At the torch end of a welding carriage's horizontal cross slide, this piece closes the slide and carries an upright height slide with everything that hangs on it. Taking the middle of the cross slide's end as datum, x along the rail and z up, that end is 22 mm wide and 56 mm high with M4 threads at x ±6, z ±23; the height slide is 56 mm wide, reaches from z 23 down to −77 and has M5 threads 7.5 mm deep in its back at x ±17, z 0 and −45; a hose guide is screwed on with two M3 screws at z −33 and −45, facing +x and 8 mm outside the height slide. Torch and hose weigh 30 N, 139 mm in front and 96 mm to the side, and the weaving head 20 N, 87 mm in front; 300 a year are needed, in a place with spatter.

The load bends the joint with 30 × 0.139 + 20 × 0.087 = 5.9 N m. That is modest, so a flat 6 mm plate milled from 6061 is enough: across its screw rows the stress stays below 20 MPa. The cross slide's upper or lower screw pair takes 5,900 / 46 = 128 N, 64 N a screw.

The order of fitting shapes the holes. The plate goes on the cross slide first, with M4 heads sunk flush because the height slide lies over them. The height slide is then screwed on from behind, where the M5 heads stand clear beside the 22 mm wide cross slide. M5 × 12 screws leave 6 mm in its threads.

The plate is 72 mm wide. That brings its edge 36 mm from the middle, where the hose guide belongs, and the two M3 threads go straight into that edge. Anodising protects the surface.

The model, in build123d:

```python
"""Adapter. Closes the cross slide and carries the height slide."""

from build123d import *

X = Vector(1, 0, 0)
Y = Vector(0, 1, 0)
CUT = Mode.SUBTRACT
LOW = (Align.CENTER, Align.CENTER, Align.MIN)


def span(size, middle=0):
    return middle - size / 2, middle + size / 2


PITCH = {3: 0.5, 4: 0.7, 5: 0.8, 6: 1, 8: 1.25, 10: 1.5}
CLEARANCE = {3: 3.4, 4: 4.5, 5: 5.5, 6: 6.6, 8: 9}
SUNK_HEAD = 2.24  # ISO 10642, times the thread
END_T = 6
END_SCREWS = [(x, y) for x in (-23, 23) for y in (-6, 6)]
ADAPTER_W, ADAPTER_Z = 72, (-55, 29)
ADAPTER_SCREWS = [(x, z) for x in (-17, 17) for z in (-45, 0)]
GUIDE_SCREWS = [Vector(ADAPTER_W / 2, -END_T / 2, z) for z in (-33, -45)]  # for a hose guide


def seat(at, way, across=None):
    """A place whose z points along way."""
    return Location(Plane(Vector(at), x_dir=across, z_dir=way))


def boss(points, way, d, length, mode=Mode.ADD):
    with Locations(*[seat(p, way) for p in points]):
        Cylinder(d / 2, length, align=LOW, mode=mode)


def drill(points, way, d, depth):
    boss(points, way, d, depth, CUT)


def sink(points, way, d, to):
    """A 90 degree cone from diameter d at the face down to diameter to."""
    with Locations(*[seat(p, way) for p in points]):
        Cone(d / 2, to / 2, (d - to) / 2, align=LOW, mode=CUT)


def tap(points, way, d, depth):
    """A blind thread, with its core hole three pitches deeper."""
    drill(points, way, d, depth)
    drill(points, way, d - PITCH[d], depth + 3 * PITCH[d])


def countersink(points, way, d, depth):
    drill(points, way, CLEARANCE[d], depth)
    sink(points, way, SUNK_HEAD * d, CLEARANCE[d])


def outline(points, plane=Plane.XY):
    """A sketch through corners (u, v) or (u, v, radius)."""
    with BuildSketch(plane, mode=Mode.PRIVATE) as sketch:
        with BuildLine():
            Polyline([p[:2] for p in points], close=True)
        make_face()
        for u, v, radius in (p for p in points if len(p) == 3 and p[2]):
            fillet(sketch.vertices().sort_by_distance((u, v, 0))[0], radius)
    return sketch.sketch


def prism(axis, points, start, end, mode=Mode.ADD):
    """An outline extruded along an axis. Its corners are (y, z) along X, (x, z) along Y and (x, y) along Z."""
    plane = Plane.YZ.offset(start) if axis == X else Plane.XZ.offset(-start) if axis == Y else Plane.XY.offset(start)
    extrude(outline(points, plane), end - start, dir=axis, mode=mode)


def frame(us, vs, radius=0):
    return [(us[0], vs[0], radius), (us[1], vs[0], radius), (us[1], vs[1], radius), (us[0], vs[1], radius)]


with BuildPart() as plate:
    prism(Y, frame(span(ADAPTER_W), ADAPTER_Z, 3), -END_T, 0)
    countersink([(y, -END_T, x) for x, y in END_SCREWS], Y, 4, END_T)
    drill([(x, 0, z) for x, z in ADAPTER_SCREWS], -Y, CLEARANCE[5], END_T)
    tap(GUIDE_SCREWS, -X, 3, 7)

result = plate.part
```
